Three motor leads pass through a drilled hole in an aluminium wall. This part keeps the hole's edges from cutting their insulation.

- Hole: 12 mm diameter. The wall is flat outside and curved inside, 6.0 to 6.3 mm thick round the hole.
- Leads: 2.2 mm diameter each. Together they lie within a 7.2 mm circle, and they move a little whenever the connector is lifted off.
- Outside the wall, a connector base leaves a window 15 mm wide round the hole.
- It is fitted by hand from outside, before the leads are drawn through, and must stay in place as they are pulled.
- Sealing against water is done elsewhere.
- The wall reaches 90 °C.
- 6,000 a year.

Rubber can be pushed through the hole and spring out behind it, so the bush needs no other fastening. I mould it in NBR, which stands the wall's 90 °C.

The head is 14.4 mm across and 1.5 mm high; it covers the outer edge and fits the 15 mm window. The neck is 12.3 mm, 0.3 mm over the hole, and therefore sits tight. At 6.5 mm it is just longer than the thickest part of the curved wall, so the bead can open fully behind it.

That bead is 13.6 mm across and tapers to 11.5 mm at the tip. The taper guides it into the hole, and the square back holds it against a pull from outside. The 9 mm bore leaves 0.9 mm round the leads, and its ends are rounded where they bend.

The model, in OpenSCAD:

```openscad
// Lead bush. Lines the hole in the housing's wall. Its head lies on z = 0, and its bead springs out behind the wall.

$fn = 96;

lead_hole = 12;
bush_bore = 9;
bush_fit = 0.3;
bush_head = [14.4, 1.5];    // diameter, height
bush_neck = 6.5;
bush_bead = [13.6, 1.2];    // diameter, height

bore = bush_bore / 2;
neck = (lead_hole + bush_fit) / 2;
head = bush_head[0] / 2;
bead = bush_bead[0] / 2;
tip = -bush_neck - bush_bead[1];

function xy(c) = [c[0], c[1]];
function unit(v) = v / norm(v);

// The arc of radius r that rounds corner p between its neighbours a and b.
function arc(a, p, b, r) =
    let (
        u = unit(a - p),
        v = unit(b - p),
        half = acos(u * v) / 2,
        centre = p + unit(u + v) * r / sin(half),
        start = p + u * r / tan(half) - centre,
        from = atan2(start[1], start[0]),
        sweep = sign(cross(-u, v)) * (180 - 2 * half),
        steps = ceil($fn / 4)
    )
    [for (i = [0 : steps]) centre + r * [cos(from + sweep * i / steps), sin(from + sweep * i / steps)]];

// A polygon; a corner with a third number is rounded by it.
module outline(corners) {
    n = len(corners);
    polygon([
        for (i = [0 : n - 1])
            let (c = corners[i])
            each len(c) > 2
                ? arc(xy(corners[(i + n - 1) % n]), xy(c), xy(corners[(i + 1) % n]), c[2])
                : [c]
    ]);
}

// The half section, as [radius, height].
rotate_extrude()
    outline([
        [bore, tip, 0.4],
        [neck - 0.4, tip],
        [bead, -bush_neck],
        [neck, -bush_neck],
        [neck, 0],
        [head, 0],
        [head, bush_head[1], 0.6],
        [bore, bush_head[1], 0.8]
    ]);
```
